- Turning this sleeve 288 degrees moves two lenses of a microscope zoom.
- Datum: its front face, which runs on a collar; heights run rearward.
- Inside: a 20.92 mm guide tube.
- Followers: two 3.44 mm balls in one line, centred at 11.6 mm radius, pushed apart by 0.9 to 2 N.
- Ball heights at 0, 72, 144, 216 and 288 degrees, on smooth curves: front 31.80, 28.19, 22.89, 15.36, 4.81; rear 46.41, 49.29, 47.03, 41.02, 31.17. The curves run clockwise seen from the rear.
- Ring gear: 23 mm bore, from 64 to 69.2 mm, with a 3.35 mm key at 14.5 degrees along the curves, starting at 66.75 mm.
- A 2 mm setting pin enters at 59.5 mm, 0 degrees.
- A like sleeve leans away beside it: axes 24.9 mm apart at the datum, 0.21 mm more per mm.
- Three-axis mills only, no driven rotary table. 8,000 a year.

The slots set both magnification and focus, so the sleeve is brass, turned from tube, with its 21 mm bore reamed after the gear seat is knurled. A 26 mm outside gives a 2.5 mm wall that holds the balls' centres. At the front 26 mm would hit the neighbouring sleeve, so the nose tapers to 24 mm, which leaves 1 mm between them.

With no rotary table I mill the curves in eleven stretches, turning the sleeve by hand between them. Eleven small notches in the rear face fix the positions. Stretches span 37 degrees where the curve is gentle and shrink to 15 where it is steep, since a steep curve departs faster from what one setting can cut.

Slots are 3.5 mm wide, 0.06 mm over the balls. The spring holds the front ball on its lower flank and the rear ball on its upper one, so I offset the two slots by half that play. They run 4 degrees past each end of the turn. An open notch at the rear takes the gear's key.

The model, in CadQuery:

```python
"""Cam sleeve. Its front face stands at z = 13.5, so every z on the sleeve is 13.5 mm more than the height from that face."""

from math import cos, radians, sin, sqrt
import cadquery as cq

BREAK = 0.2
PIN_D = 2
LEAN, VIEW = 6, 45
FOCUS_Z, WORKING = -152, 105.5
BEND_Z, ARM = 55, 18.7  # height of the axis's bend, and from the deflecting prism to the prism cover
ZOOM_LOW, ZOOM_HIGH, ZOOM_LAW = 0.7, 4.5, -0.4  # magnification to this power follows the knob evenly
F_FRONT, F_VARIATOR, F_COMPENSATOR = 35, -8, 31  # focal lengths
FRONT_AT, FIELD_STOP, GLASS = 2.5, 10, 1.517  # front lens, image below the eyepiece's shoulder, index of the prisms
PRISM_APERTURE = 14
PRISM_Z = BEND_Z + PRISM_APERTURE / 2
PORRO = 18
PORRO_OFFSET = 22
END_TOP = 13.5
SLEEVE_D, SLEEVE_NOSE, SLEEVE_TAPER = 26, 24, 28
SLEEVE_BORE = 21
GEAR_AT = 77.5
GEAR_SEAT = 23
SLEEVE_TOP = 83
KEY_L = 4.5
LENS_DROP = 3.5
CAM_SLOT = 3.5
BALL_D = 3.44
BALL_AT = 11.6
CAM_INDEXES, INDEX_NOTCH = (33, 70, 107, 144, 174, 200, 221, 242, 260, 277), (2, 1)
CAM_OVERRUN = 4  # degrees of slot beyond each stop of the drive
RIG_AT = 73  # a pin through sleeve and guide tube holds the highest zoom while the drive is meshed
RING_TEETH = 40
TRANSFER_TEETH = 36
WHEEL_TEETH = 18
PINION_TEETH = 24
KNOB_TURN = 240
CAM_TURN = KNOB_TURN * PINION_TEETH / WHEEL_TEETH * TRANSFER_TEETH / RING_TEETH
CAM_ENDS = (-CAM_OVERRUN, *CAM_INDEXES, CAM_TURN + CAM_OVERRUN)
CAM_MIDDLES = [(start + end) / 2 for start, end in zip(CAM_ENDS, CAM_ENDS[1:])]
EYE_TOP = 84


def polar(r, angle):
    return r * cos(radians(angle)), r * sin(radians(angle))


PRISM_PATH = PRISM_APERTURE * (1 + 0.5 / cos(radians(VIEW)))
PRISM_AT = (PRISM_Z - FOCUS_Z) / cos(radians(LEAN)) - WORKING

ZOOM_SPAN = ZOOM_LOW**ZOOM_LAW - ZOOM_HIGH**ZOOM_LAW
PORRO_PATH = 3 * PORRO + PORRO_OFFSET
IMAGE_AT = PRISM_AT + ARM + EYE_TOP - FIELD_STOP - PORRO + (PRISM_PATH + PORRO_PATH) / GLASS


def lenses_at(turn):
    """Places of variator and compensator that hold the image still, for a turn of the cam from the highest zoom."""
    first = 1 / ((WORKING + FRONT_AT) / F_FRONT - 1)
    first_image = FRONT_AT + F_FRONT * (1 + first)
    rest = (ZOOM_HIGH**ZOOM_LAW + ZOOM_SPAN * turn / CAM_TURN) ** (1 / ZOOM_LAW) / first
    a, b, c = F_VARIATOR + F_COMPENSATOR / rest, IMAGE_AT - first_image - 2 * (F_VARIATOR + F_COMPENSATOR), F_VARIATOR + F_COMPENSATOR * rest
    second = 2 * c / (b + sqrt(b * b - 4 * a * c))
    return first_image + F_VARIATOR * (1 + 1 / second), IMAGE_AT - F_COMPENSATOR * (1 + rest / second)


def cutter_plane(middle):
    """The plane through the axis that faces the cutter, with its x along the sleeve."""
    return cq.Plane((0, 0, 0), (0, 0, 1), (*polar(1, -middle), 0))


def cam_stretches():
    """For each index of the sleeve: the plane that faces the cutter, and the middle line of each slot in it.
    The spring keeps the variator's follower on the lower flank of its slot, and the compensator's on the upper."""
    lifts = [LENS_DROP + way * (CAM_SLOT - BALL_D) / 2 for way in (1, -1)]
    for k, middle in enumerate(CAM_MIDDLES):
        slots = [[(lenses_at(turn)[n] + lifts[n], BALL_AT * sin(radians(turn - middle))) for turn in (CAM_ENDS[k], middle, CAM_ENDS[k + 1])] for n in (0, 1)]
        yield cutter_plane(middle), slots


def arc_slot(plane, points):
    """A cutter's sweep along the arc through three points, from the axis outward."""
    arc = cq.Edge.makeThreePointArc(*[cq.Vector(*p) for p in points])
    start, middle, end = [arc.positionAt(t) for t in (0, 0.5, 1)]
    along = [arc.tangentAt(t) * (CAM_SLOT / 2) for t in (0, 0.5, 1)]
    across = [cq.Vector(-t.y, t.x) for t in along]
    first = start + across[0]
    return (
        cq.Workplane(plane)
        .moveTo(first.x, first.y)
        .threePointArc(middle + across[1], end + across[2])
        .threePointArc(end + along[2], end - across[2])
        .threePointArc(middle - across[1], start - across[0])
        .threePointArc(start - along[0], first)
        .close()
        .extrude(SLEEVE_D)
    )


def section(outline):
    """The half section (radius, z) of a turned piece, with its outer corners broken."""
    corners = [cq.Vector(d / 2, z) for d, z in outline]
    points = []
    for a, b, c in zip(corners[-1:] + corners, corners, corners[1:] + corners[:1]):
        u, v = (b - a).normalized(), (c - b).normalized()
        sharp = u.cross(v).z > 0.9
        points += [b - u * BREAK, b + v * BREAK] if sharp else [b]
    return [(p.x, p.y) for p in points]


CAM_SLEEVE = section([
    (SLEEVE_NOSE, END_TOP),
    (SLEEVE_D, SLEEVE_TAPER),
    (SLEEVE_D, GEAR_AT),
    (GEAR_SEAT + 0.09, GEAR_AT),
    (GEAR_SEAT + 0.09, SLEEVE_TOP),
    (SLEEVE_BORE, SLEEVE_TOP),
    (SLEEVE_BORE, END_TOP),
])
INDEX_NOTCHES = [polar((GEAR_SEAT + SLEEVE_BORE) / 4, CAM_MIDDLES[0] - CAM_INDEXES[0] - middle) for middle in CAM_MIDDLES]

sleeve = cq.Workplane("XZ").polyline(CAM_SLEEVE).close().revolve(360, (0, 0, 0), (0, 1, 0))

for plane, slots in cam_stretches():
    for points in slots:
        sleeve = sleeve.cut(arc_slot(plane, points))

# notch for the ring gear's key
key_slot = KEY_L + 1 + CAM_SLOT / 2
sleeve = sleeve.cut(
    cq.Workplane(cutter_plane(CAM_MIDDLES[0]))
    .center(SLEEVE_TOP - KEY_L + key_slot / 2, 0)
    .slot2D(key_slot, CAM_SLOT)
    .extrude(SLEEVE_D)
)

notch_d, notch_depth = INDEX_NOTCH
sleeve = sleeve.cut(
    cq.Workplane("XY", origin=(0, 0, SLEEVE_TOP))
    .pushPoints(INDEX_NOTCHES)
    .circle(notch_d / 2)
    .extrude(-notch_depth)
)
sleeve = sleeve.cut(cq.Workplane("YZ", origin=(0, 0, RIG_AT)).circle(PIN_D / 2).extrude(SLEEVE_D))

result = sleeve
```
